The upper half of a 9 g camera has to close it and hang it under a toy quadcopter's door. It slides on rearward (+y), clicks, and must stay on against 100 times its weight yet come off by hand. z = 0 is the seam with the lower half.

- Lower half: 30.4 mm wide, y = -21.5 to 29.5. Three 1.4 x 6 screws at (±11.2, -8) and (0, 24.6), heads at z = 2.2.
- Door: face at z = 9.9. A domed pocket, open to the front at y = -8.5, is 11.2 mm wide and 2.2 mm deep inside and reaches down to z = 6.6.
- Door pegs: 3 mm, at (±9.6, 19.5), ending at z = 6.7. Toes 2.2 mm wide reach 3.9 mm ahead of the pegs' centres, tops at z = 7.8; square heels on the pegs' outer sides, out to x = ±11.1, end at y = 20.5.
- Upper halves of the 3 mm trunnion eyes (y = -17.3, z = 0) and of a 4.4 mm aerial's seat at x = -18.4, y = 8 to 14. Between the eyes tilts a lens head 16.4 mm wide and 10 mm high, with an O-ring 3 x 1 on each trunnion.
- Openings: microSD card on the +x side, y = 1 to 13; three 0.8 mm wires on the -x side, y = 16.4.

Make 100,000 a year.

The mount needs three supports and a click, all moulded in one piece with a 0.9 mm ABS lid whose top lies at z = 6.5, just under the door's pocket.

In front, a tongue 5 mm wide and 1.7 mm thick goes into the pocket; its point is cut back so that it finds the way in. Behind, two hooks lie over the toes of the pegs with 0.1 mm of play and stop against the pegs. Flared guides beside them centre the camera.

A sprung jaw beside each peg snaps 0.6 mm behind its heel. It is 1.4 mm thick and 9.1 mm long to the barb, so it strains by 1.5 x 1.4 x 0.6 / 9.1² = 1.5%. The barb's 60-degree face draws the heel home, and lets go under a firm pull; that force has to be tested.

Windows under tongue, hooks and jaws let the mould form their undersides without slides. A slit 0.65 mm wide grips the wires and squeezes each by 0.15 mm. At 0.8 mm it would be no narrower than they are, and a tug on them would reach their solder joints.

The model, in build123d:

```python
"""Camera lid."""

import functools
import math
from build123d import *

CASE_WALL = 0.9
DRAFT = math.tan(math.radians(0.7))
FIT = 0.1  # play on each side of a moulded seat
GAP = 0.15  # joint line round covers
CLEAR = 1.6
HEAD_ROOM = 3.1
BOSS = 3
PEGS = [(9.6, 19.5), (-9.6, 19.5)]
PEG_D = 3
TOE_L = 3.9
TOE_TOP = -18.6
HEEL = 1
CAM_Z, CAM_DOWN, CAM_UP = -26.4, 8.6, 6.5  # CAM_Z, TOE_TOP and TONGUE_Z count from the seam of the quadcopter's shells, 26.4 above z = 0; less CAM_Z, they are heights on the lid
CAM_PLAN = [(10.6, -21.5), (15.2, -12), (15.2, 27.5)]
CAM_TAIL, CAM_TAPER, CAM_EDGE = 29.5, 5, 1.5
CAM_SCREWS, CAM_SCREW_SEAT = [(11.2, -8), (-11.2, -8), (0, 24.6)], 2.2
CAM_BOARD_Z = -0.8
HEAD = (16.4, 10, 7.5)
HEAD_Y = -17.3
TRUNNION = 3
CHEEK, CHEEK_T = HEAD[0] / 2 + 0.2, 1.6
HEAD_SILL = (HEAD_Y + 1.8, -6.6)
RING_CORD, RING_GAP = 1, 0.85  # O-ring 3 x 1 on each trunnion, squeezed 15% between head and cheek
AERIAL_X = -18.4
AERIAL_D = 4.4
CLIP_Y = (8, 14)
SQUEEZE, CLIP_FLATS = 0.25, 3.1  # the clip squeezes the aerial's sleeve flat, so that it can't turn
LEAD_D, LEAD_Y, LEAD_TOP, COAX_Y = 0.8, 16.4, 3.7, 19
LEAD_SLIT = 0.65  # narrower than the lead's wires, so that it grips them
TONGUE, TONGUE_T, TONGUE_Y, TONGUE_Z, TONGUE_POINT = 5, 1.7, (-12.6, -3.5), -18.35, (2.2, 1.1)  # the point's length, and how far it falls back
FORK_H, FORK_WALL = 3.1, 1.1
JAW_ROOT, JAW_T, JAW_H, DETENT, JAW_RAMP, JAW_PRELOAD = 11.7, 1.4, 2.6, 0.6, 60, 0.04  # the sprung jaws behind the pegs' heels


def block(x0, x1, y0, y1, z0, z1):
    return Solid.make_box(abs(x1 - x0), abs(y1 - y0), abs(z1 - z0), Plane((min(x0, x1), min(y0, y1), min(z0, z1))))


def post(x, y, d, root, tip, draft=DRAFT):
    """A round boss or core pin, d across at its tip and drafted toward its root."""
    plane, high = Plane((x, y, root), x_dir=(1, 0, 0), z_dir=(0, 0, tip - root)), abs(tip - root)
    return Solid.make_cone(d / 2 + draft * high, d / 2, high, plane) if draft else Solid.make_cylinder(d / 2, high, plane)


def rib(x0, x1, y0, y1, root, tip):
    """A wall or steel blade with these sizes at its tip, drafted toward its root."""
    (x0, x1), (y0, y1) = sorted((x0, x1)), sorted((y0, y1))
    ends = [(DRAFT * abs(tip - root), root), (0, tip)]
    return Solid.make_loft([Wire.make_polygon([(x0 - e, y0 - e, z), (x1 + e, y0 - e, z), (x1 + e, y1 + e, z), (x0 - e, y1 + e, z)]) for e, z in ends], ruled=True)


def prism(points, z0, z1):
    return Solid.extrude(Face(Wire.make_polygon([(x, y, z0) for x, y in points])), (0, 0, z1 - z0))


def side_prism(points, x0, x1):
    """An outline in y and z, drawn across from x0 to x1."""
    return Solid.extrude(Face(Wire.make_polygon([(x0, y, z) for y, z in points])), (x1 - x0, 0, 0))


def both_sides(*shapes):
    return [side for shape in shapes for side in (shape, shape.mirror(Plane.YZ))]


@functools.cache
def camera_body(side, wall):
    """The case above (1) or below (-1) its seam, solid; with wall, the room in it."""
    with BuildPart() as body:
        with BuildSketch() as plan:
            with BuildLine():
                Polyline(*[(-x, y) for x, y in CAM_PLAN[::-1]], *CAM_PLAN)
                ThreePointArc(CAM_PLAN[-1], (0, CAM_TAIL), (-CAM_PLAN[-1][0], CAM_PLAN[-1][1]))
            make_face()
            fillet(plan.vertices().group_by(Axis.Y)[1], 12)
            fillet([c for c in plan.vertices() if not -20 < c.Y < 20], 2.8)
            if wall:
                offset(amount=-wall)
        extrude(amount=(CAM_UP if side > 0 else CAM_DOWN) - wall, dir=(0, 0, side), taper=CAM_TAPER)
        fillet(body.edges().group_by(Axis.Z)[0 if side < 0 else -1], CAM_EDGE - wall)
    return body.part


def scallop(wall):
    """The ribbed thumb rest along the lower edge of the case."""
    return Solid.make_sphere(27 + wall, Plane((CAM_PLAN[-1][0] + 16.6, 7, -CAM_DOWN - 17.2), z_dir=(0, 1, 0)))


def rim_notches(side):
    """Half the aerial's seat, and half the eyes of the trunnions and their rings. In the case the way of the aerial's cable; in the lid the slot for a microSD card and the slit that grips the lead."""
    across = lambda r, half: Solid.make_cylinder(r, 2 * half, Plane((-half, HEAD_Y, 0), z_dir=(1, 0, 0)))
    seats = [Solid.make_cylinder(AERIAL_D / 2 - SQUEEZE, 8, Plane((AERIAL_X, CLIP_Y[0] - 1, 0), z_dir=(0, 1, 0))) & block(-30, 0, 0, 30, -CLIP_FLATS / 2, CLIP_FLATS / 2),
             across(TRUNNION / 2 + FIT, CHEEK + CHEEK_T + GAP), across(TRUNNION / 2 + RING_CORD + GAP, HEAD[0] / 2 + RING_GAP)]
    return seats + ([block(13, 17, 1, 13, -1, 1.6), block(-17, -13, LEAD_Y - LEAD_SLIT / 2, LEAD_Y + LEAD_SLIT / 2, -1, LEAD_TOP + LEAD_D / 2)] if side > 0 else [block(-17, -13, COAX_Y - 0.6, COAX_Y + 0.6, -1.1, 1)])


def head_bay(side):
    return rib(0.1 - CHEEK, CHEEK - 0.1, -30, *((CAM_PLAN[0][1] + 2.5, -1, HEAD[1] / 2 + FIT) if side > 0 else (HEAD_SILL[0], 1, -CAM_DOWN - 1)))


def camera_half(side):
    """What the case and its lid share: the shell, the bay for the lens head with half its eyes, and half the aerial's clip."""
    deep, clip = CAM_UP if side > 0 else CAM_DOWN, AERIAL_D / 2 - SQUEEZE + CASE_WALL + 0.1
    with BuildPart() as room:
        add(camera_body(side, CASE_WALL))
        add([rib(way * CHEEK, way * (CHEEK + CHEEK_T), CAM_PLAN[0][1], HEAD_Y + 3.7, side * deep, 0) for way in (1, -1)], mode=Mode.SUBTRACT)
        add([post(x, y, HEAD_ROOM + 2 * CASE_WALL, deep, 0) if side > 0 else post(x, y, BOSS + 0.2, -deep, CAM_BOARD_Z) for x, y in CAM_SCREWS], mode=Mode.SUBTRACT)
        if side < 0:
            add([scallop(CASE_WALL), block(-CHEEK - 0.5, CHEEK + 0.5, HEAD_SILL[0] - 0.5, HEAD_SILL[0] + CASE_WALL + 0.1, -deep, HEAD_SILL[1])], mode=Mode.SUBTRACT)
    with BuildPart() as half:
        add(camera_body(side, 0))
        with BuildSketch(Plane.XZ.offset(-CLIP_Y[0])):
            with Locations((AERIAL_X, 0)):
                Circle(clip)
                Rectangle(4.5, 2 * clip - 2, align=(Align.MIN, Align.CENTER))
            split(bisect_by=Plane.XZ, keep=Keep.BOTTOM if side > 0 else Keep.TOP)
        extrude(amount=CLIP_Y[0] - CLIP_Y[1])
        add(room.part, mode=Mode.SUBTRACT)
        add([*rim_notches(side), head_bay(side)], mode=Mode.SUBTRACT)
    return half.part


JAW_X, JAW_Z, HOOK_Z = PEGS[0][0] + PEG_D / 2 + FIT, CAM_UP + FORK_H - JAW_H, TOE_TOP + FIT - CAM_Z
JAW_END = PEGS[0][1] + HEEL + 3


def fork_windows(over=0.0):
    """The windows in the lid through which the undersides of hooks and jaws are moulded."""
    x, y = PEGS[0]
    return both_sides(block(x - PEG_D / 2 - FIT, JAW_X - 0.8, y - TOE_L - 0.2, y - PEG_D / 2 + 0.1, CAM_UP - 1.5, HOOK_Z + over), block(JAW_X - 0.9, JAW_X + JAW_T + GAP, JAW_ROOT, JAW_END + GAP, CAM_UP - 1.5, JAW_Z + over / 2))


def fork():
    """A hook that hangs on a peg's toe and stops on the peg, a flared guide, and a sprung jaw whose steep barb draws the heel home"""
    (x, y), top = PEGS[0], CAM_UP + FORK_H
    guide, face, post_y, barb = x - PEG_D / 2 - FIT, y - PEG_D / 2, y - TOE_L - 0.2, JAW_X - FIT - DETENT
    ramp = lambda u: (u, y + HEEL - JAW_PRELOAD + (JAW_X - FIT - u) / math.tan(math.radians(JAW_RAMP)))
    with BuildPart() as mount:
        add([prism([(guide - FORK_WALL, post_y - FORK_WALL), (JAW_X - 1, post_y - FORK_WALL), (JAW_X - 1, post_y), (guide, post_y), (guide, y + 1), (guide - 0.6, y + 2.5), (guide - FORK_WALL, y + 2.5)], CAM_UP, top),
             side_prism([(post_y, HOOK_Z), (face - 0.4, HOOK_Z), (face, HOOK_Z + 0.4), (face, top), (post_y, top)], guide, JAW_X - 1),
             block(JAW_X - 0.8, JAW_X + JAW_T + 0.4, JAW_ROOT - 1.6, JAW_ROOT, CAM_UP, top),
             prism([(JAW_X, JAW_ROOT), (JAW_X + JAW_T, JAW_ROOT), (JAW_X + JAW_T, JAW_END), (JAW_X + 0.7, JAW_END), (barb, ramp(barb)[1] + 0.3), ramp(barb), ramp(JAW_X)], JAW_Z, top)])
    return mount.part


@functools.cache
def make_camera_lid():
    under, edge, (run, fall), tip = TONGUE_Z - CAM_Z, TONGUE / 2 + 0.2, TONGUE_POINT, TONGUE_Y[1]
    with BuildPart() as tongue:
        add(side_prism([(TONGUE_Y[0], CAM_UP), (TONGUE_Y[0] + TONGUE_T, CAM_UP), (TONGUE_Y[0] + TONGUE_T, under), (tip - run, under), (tip, under + fall), (tip, under + TONGUE_T), (TONGUE_Y[0], under + TONGUE_T)], -TONGUE / 2, TONGUE / 2))
        add(both_sides(prism([(TONGUE / 2, tip - run), (TONGUE / 2, tip), (TONGUE / 2 - fall, tip)], under, under + TONGUE_T)), mode=Mode.SUBTRACT)
    with BuildPart() as lid:
        add(camera_half(1))
        add([s for x, y in CAM_SCREWS for s in (post(x, y, HEAD_ROOM, CAM_UP + 1, CAM_SCREW_SEAT), post(x, y, CLEAR, -1, CAM_UP, 0))], mode=Mode.SUBTRACT)
        # the pointed tongue that goes into the door's pocket, over its ribbed moulding window
        add([block(-edge, edge, TONGUE_Y[0] + TONGUE_T, tip + 0.2, CAM_UP - 2, CAM_UP + 1), *fork_windows()], mode=Mode.SUBTRACT)
        add([tongue.part, *both_sides(fork(), block(edge + 0.1, edge + 1.2, TONGUE_Y[0] + 0.8, tip + 3, CAM_UP - 2.6, CAM_UP - 0.5))])
    return lid.part


result = make_camera_lid()
```
